A cardan shaft in a robot's forearm drives a 63-tooth wheel, module 1.5, through this pinion. Count from the front face of the carrier that holds it, forward positive. The carrier is 42 mm thick and has two needle bearings for a 15 mm journal, at −42 to −28 and −14.5 to −0.5 mm. The wheel's teeth lie at 26 to 40 mm, on an axis 60 mm away. A second wheel with the same teeth turns on that axis at 52 to 66 mm, at its own speed, and the pinion must not touch it. A third needle bearing, for a 12 mm journal, waits at 68 to 78 mm, and up to there the pinion turns in a 32 mm bore. The cardan joint's clamp has a 12 mm bore with a 4 mm keyway; its mouth is at −47.5 mm and it is 21 mm deep. Heat moves the shaft, so the pinion must float 1.5 mm each way. Peak torque is 24 Nm at about 250 rpm, in grease. We need 200 a year.

The centre distance gives 17 teeth. Needle rollers run directly on the shaft, so teeth and journals both want a hard skin: 16MnCr5, hobbed, case-hardened and ground, all in one piece.

The tooth load is 24.3/0.01275 = 1.9 kN, or 2.0 kN with its radial part. Held by the carrier alone, the teeth would overhang the nearest bearing by 40 mm and put 82 Nm on the 15 mm journal, about 250 MPa. So an 18 mm neck leads on to a 12 mm tip journal in the third bearing, which takes about half the load. The neck clears the tips of the second wheel by 60 − 9 − 48.75 = 2.25 mm.

The shoulders and the circlip groove each leave 1.5 mm of room, which gives the float. The teeth are 15 mm wide against the wheel's 14 mm, so at least 13 mm stay in mesh. The tail is 12 mm across and 20 mm long, with a 16 mm key seat for the joint's clamp.

CAD program (build123d, mm):

```python
"""Bend pinion. z points forward, and the carrier's front face lies at z = -164."""

from math import acos, cos, degrees, pi, radians, sin, tan
from build123d import *

def polar(radius, angle, centre=(0, 0)):
    return centre[0] + radius * cos(radians(angle)), centre[1] + radius * sin(radians(angle))


def up(z):
    return Pos(0, 0, z)


def facing(origin, z_dir, x_dir):
    return Location(Plane(origin, x_dir, z_dir))


def radial(angle, radius, z, centre=(0, 0)):
    """On a round face, with z pointing outward."""
    return Pos(*centre, z) * Rot(0, 0, angle) * facing((radius, 0, 0), (1, 0, 0), (0, 1, 0))


HERE = Location()
LEAD = 0.5  # lead-in chamfer
TIGHT = 0.01  # on the seats of turning bearing rings, k6
NEEDLES, PINION_NEEDLES = (12, 16, 10), (15, 21, 14)  # drawn cups HK1210 and HK1514-RS: shaft, outside, wide
JOURNAL, PINION_JOURNAL = NEEDLES[0] - 0.01, PINION_NEEDLES[0] - 0.01  # hardened and ground, h6
CIRCLIPS = {10: (9.6, 1, 13.2), 15: (14.3, 1, 19.5), 25: (23.9, 1.2, 30), 30: (28.6, 1.5, 37), 60: (57, 2, 67), 75: (72, 2.5, 84)}  # DIN 471: groove, thick, outside
SPUR_BACKLASH = 0.04  # of each spur gear of the wrist: the centres may close by 0.11, twice what their fits allow
FEATHER, SHAFT_FEATHER = (3, 1.4, 1.8), (4, 1.8, 2.5)  # DIN 6885: wide, deep in the hub, deep in the shaft
SHAFT_KEY = 16
PLANETARY_SHAFT = 12
ADAPTER_LEVELS = (-164, -120, -86, -76)
SPUR_MODULE, SPUR_PINION, SPUR_WIDTH = 1.5, 17, 14
SPUR_WHEELS = {4: (63, -112), 5: (63, -138), 6: (47, -162)}  # teeth, rear face
CARRIER_THICK, PINION_RELIEF = 42, (32, -96)
LONG_PINIONS = (4, 5)
PINION_FLOAT = 1.5  # each way, for the forearm grows more with heat than the shafts do
PINION_TAIL, PINION_CLIP = 20, ADAPTER_LEVELS[0] - CARRIER_THICK - PINION_FLOAT - CIRCLIPS[PINION_NEEDLES[0]][1]
PINION_SHOULDER = PINION_CLIP - 3
TAIL_KEY = PINION_SHOULDER - PINION_TAIL / 2
CUT = Mode.SUBTRACT


def outline(corners):
    """A polygon of (x, y) or (x, y, radius)."""
    if sum(a[0] * b[1] - a[1] * b[0] for a, b in zip(corners, corners[1:] + corners[:1])) < 0:
        corners = corners[::-1]
    with BuildSketch() as sketch:
        Polygon(*[c[:2] for c in corners], align=None)
        for x, y, radius in (c for c in corners if len(c) > 2):
            fillet(sketch.vertices().sort_by_distance((x, y, 0))[0], radius)
    return sketch.face()


def prism(face, start, end, at=HERE, mode=Mode.ADD, draft=0):
    """Extrudes a sketch along the z of a place; with draft it narrows toward its end."""
    with BuildPart(mode=Mode.PRIVATE) as solid:
        extrude(face, abs(end - start), dir=(0, 0, 1), taper=draft)
        if end < start:
            mirror(about=Plane.XY, mode=Mode.REPLACE)
    add(at * up(start) * solid.part, mode=mode)


def spun(profile, at=HERE, mode=Mode.ADD):
    """Revolves a profile of (radius, z) or (radius, z, fillet)."""
    with BuildPart(mode=Mode.PRIVATE) as solid:
        revolve(Plane.XZ * outline(profile), Axis.Z)
    add(at * solid.part, mode=mode)


def stepped(start, outside, inside=(), at=HERE, lead=LEAD):
    """A turned body from steps of (diameter, up to z), with its outer edges chamfered."""
    def walk(steps):
        levels = [start] + [z for _, z in steps]
        return [(d / 2, z) for (d, _), pair in zip(steps, zip(levels, levels[1:])) for z in pair]

    points = [Vector(*p) for p in walk(outside) + walk(inside or [(0, outside[-1][1])])[::-1]]
    profile = []
    for before, corner, after in zip(points[-1:] + points, points, points[1:] + points[:1]):
        a, b = before - corner, after - corner
        size = min(lead, 0.4 * a.length, 0.4 * b.length)
        profile += [corner + a.normalized() * size, corner + b.normalized() * size] if corner.X and b.cross(a).Z > 0 and size > 0.15 else [corner]
    spun([(p.X, p.Y) for p in profile], at)


def tooth_half(module, teeth, radius, backlash):
    """Half the angle, in degrees, of a 20 degree involute tooth at a radius."""
    def involute(angle):
        return tan(angle) - angle

    pressure = radians(20)
    return degrees((pi / 2 - backlash / module) / teeth + involute(pressure) - involute(acos(min(1, module * teeth / 2 * cos(pressure) / radius))))


def spur_teeth(module, teeth, start, end, backlash=SPUR_BACKLASH):
    """Cuts the gaps into a blank; a tooth lies on +x."""
    pitch = module * teeth / 2
    root, beyond = pitch - 1.25 * module, pitch + 1.1 * module
    foot = max(root, pitch * cos(radians(20)))
    flank = [polar(r, tooth_half(module, teeth, r, backlash) - 180 / teeth) for r in (foot + (beyond - foot) * t for t in (0, 0.12, 0.35, 0.65, 1))]
    bottom = polar(root, tooth_half(module, teeth, root, backlash) - 180 / teeth)
    with BuildSketch(mode=Mode.PRIVATE) as gap:
        with BuildLine():
            Spline(*flank)
            Polyline(flank[-1], (beyond + 1, flank[-1][1]), (beyond + 1, 0))
            if foot > root:
                Line(bottom, flank[0])
            mirror(about=Plane.XZ)
            ThreePointArc(bottom, (root, 0), (bottom[0], -bottom[1]))
        make_face()
    cutter = Solid.extrude(up(start) * gap.face(), (0, 0, end - start))
    with PolarLocations(0, teeth, 180 / teeth):
        add(cutter, mode=CUT)


def key_outline(long, key):
    with BuildSketch() as sketch:
        SlotOverall(long, key[0], rotation=90)
    return sketch.face()


def key_seat(shaft, middle, key=FEATHER):
    return radial(0, shaft / 2 - key[2], middle)


def key_slot(shaft, middle, long, key=FEATHER):
    """The seat of a feather key, on +x."""
    prism(key_outline(long, key), 0, key[0], key_seat(shaft, middle, key), CUT)


def tip_circle(module, teeth):
    return module * (teeth + 2)


def clip_groove(shaft, start, holds_above=False):
    """Steps of a shaft up to and through the groove of a circlip that lies from start upward. The groove's slack lies under what the clip holds."""
    groove, thick, _ = CIRCLIPS[shaft]
    slack = 0.15 if thick > 1.5 else 0.1
    flank = start if holds_above else start - slack
    return [(shaft + TIGHT, flank), (groove, flank + thick + slack)]


axis = 5

start, shoulder, lug = SPUR_WHEELS[axis][1] - 0.5, ADAPTER_LEVELS[0] + PINION_FLOAT, PINION_RELIEF[1]
end = start + SPUR_WIDTH + 1
head = [(tip_circle(SPUR_MODULE, SPUR_PINION), end)]
if axis in LONG_PINIONS:
    neck = [(18, lug - PINION_FLOAT)] if end < lug - PINION_FLOAT else []
    head = [(18, start), *head, *neck, (JOURNAL, lug + NEEDLES[2])]
(_, land), groove = clip_groove(PINION_NEEDLES[0], PINION_CLIP, holds_above=True)
with BuildPart() as pinion:
    stepped(PINION_SHOULDER - PINION_TAIL, [(PLANETARY_SHAFT, PINION_SHOULDER), (PINION_JOURNAL, land), groove, (PINION_JOURNAL, shoulder), *head])
    spur_teeth(SPUR_MODULE, SPUR_PINION, start, end)
    key_slot(PLANETARY_SHAFT, TAIL_KEY, SHAFT_KEY, SHAFT_FEATHER)

result = pinion.part
```
